- Drives the rod of a pneumatic clamp in a 25 mm bore. Datum: its front face, against a flat spacer 23 mm across.
- Rod: an 8.95 mm spigot enters 3.5 mm, then an M8 x 1 stud runs from 5 to 14.7 mm deep. This joint must be airtight.
- Bought rings to carry: double-acting seal 25 x 18 x 2.35, split guide ring 25 x 22 x 3, ring magnet 24 x 16 x 3 next to the spacer, O-ring 9 x 1.
- Rear stop: a rubber ring 18 x 11.5 x 2 that must stay on by itself and lands on the cylinder's floor. Air enters there from the side.
- Force: 491 N push, 378 N pull; proof 1.5 MPa.
- Assembled with spanners. Quantity 4,000 a year.

Everything rides on one turned piece of 6061-T6, 13.9 mm long plus a rear boss. The magnet slips over a 15.8 mm hub at the front and the guide ring over a 21.95 mm seat behind it, so both go on from one end and the spacer traps them. The seal has its own 2.5 mm groove between two 1.5 mm lands. Those lands are 24.6 mm across, so the guide ring touches the bore and the metal doesn't.

A 9 mm pilot centres the piston on the rod, and a 10.6 mm counterbore holds the O-ring that seals the joint. The 21 mm heel lets air round it and has flats 19 mm apart for a spanner. The boss widens from 11.9 to 12.5 mm, so the stretched rubber ring can't slip off. At 1.2 mm high it stays clear of the floor.

CAD program (CadQuery, mm):

```python
"""Piston. Its origin is the rear face, on which the bumper lies."""

import cadquery as cq

BORE = 25
SINK = 0.2  # a countersink stands this far outside its thread
EDGE = 0.3  # lead-in on spigots and bores
SLIP = 0.05  # taken off a spigot that slides into its seat
SPIGOT = 9
STUD_M = 8
MAGNET_BORE = 16
MAGNET_T = 3
WEAR_BORE = 22
WEAR_T = 3
RING_PLAY = 0.2  # round the magnet and the wear ring
PISTON_D, PISTON_LAND = 24.6, 1.5
SEAL_BORE = 18
SEAL_GROOVE_W = 2.5
HEEL_D, HEEL_L, HEEL_AF = 21, 2, 19  # the rear air passes round the heel, which has spanner flats
BOSS_D, BOSS_ROOT_D, BOSS_L = 12.5, 11.9, 1.2  # dovetailed, to keep the rear bumper on
PILOT_BORE_L = 4
CORD_GROOVE_D, CORD_GROOVE_L = 10.6, 1.4
PISTON_L = MAGNET_T + WEAR_T + 2 * RING_PLAY + 2 * PISTON_LAND + SEAL_GROOVE_W + HEEL_L
SEAL_GROOVE_AT = HEEL_L + PISTON_LAND  # these three from the piston's rear face
WEAR_AT = SEAL_GROOVE_AT + SEAL_GROOVE_W + PISTON_LAND
MAGNET_AT = WEAR_AT + WEAR_T + RING_PLAY


def half_section(points):
    """The sketch of a round feature, from its corners as (diameter, z)."""
    return cq.Workplane("XZ").polyline([(d / 2, z) for d, z in points]).close()


def ring_section(bore, outside, z0, z1):
    return half_section([(bore, z0), (outside, z0), (outside, z1), (bore, z1)])


wear_d, hub_d = WEAR_BORE - SLIP, MAGNET_BORE - RING_PLAY
cord_z, pilot_z = PISTON_L - CORD_GROOVE_L, PISTON_L - PILOT_BORE_L
piston = half_section([
    (STUD_M + 2 * SINK, -BOSS_L), (BOSS_D - 2 * EDGE, -BOSS_L), (BOSS_D, EDGE - BOSS_L), (BOSS_ROOT_D, 0),
    (HEEL_D - 2 * EDGE, 0), (HEEL_D, EDGE), (HEEL_D, HEEL_L), (PISTON_D - 2 * EDGE, HEEL_L), (PISTON_D, HEEL_L + EDGE),
    (PISTON_D, WEAR_AT), (wear_d, WEAR_AT), (wear_d, MAGNET_AT - EDGE), (wear_d - 2 * EDGE, MAGNET_AT),
    (hub_d, MAGNET_AT), (hub_d, PISTON_L - EDGE), (hub_d - 2 * EDGE, PISTON_L),
    (CORD_GROOVE_D + 2 * EDGE, PISTON_L), (CORD_GROOVE_D, PISTON_L - EDGE), (CORD_GROOVE_D, cord_z), (SPIGOT, cord_z),
    (SPIGOT, pilot_z), (STUD_M, pilot_z), (STUD_M, SINK - BOSS_L),
]).revolve(360, (0, 0, 0), (0, 1, 0))
seal_groove = ring_section(
    SEAL_BORE, BORE, SEAL_GROOVE_AT, SEAL_GROOVE_AT + SEAL_GROOVE_W
).revolve(360, (0, 0, 0), (0, 1, 0))
flats = (
    cq.Workplane("XY")
    .polarArray((HEEL_AF + HEEL_D) / 2, 0, 360, 2)
    .rect(HEEL_D, HEEL_D)
    .extrude(HEEL_L)
)

result = piston.cut(seal_groove).cut(flats)
```
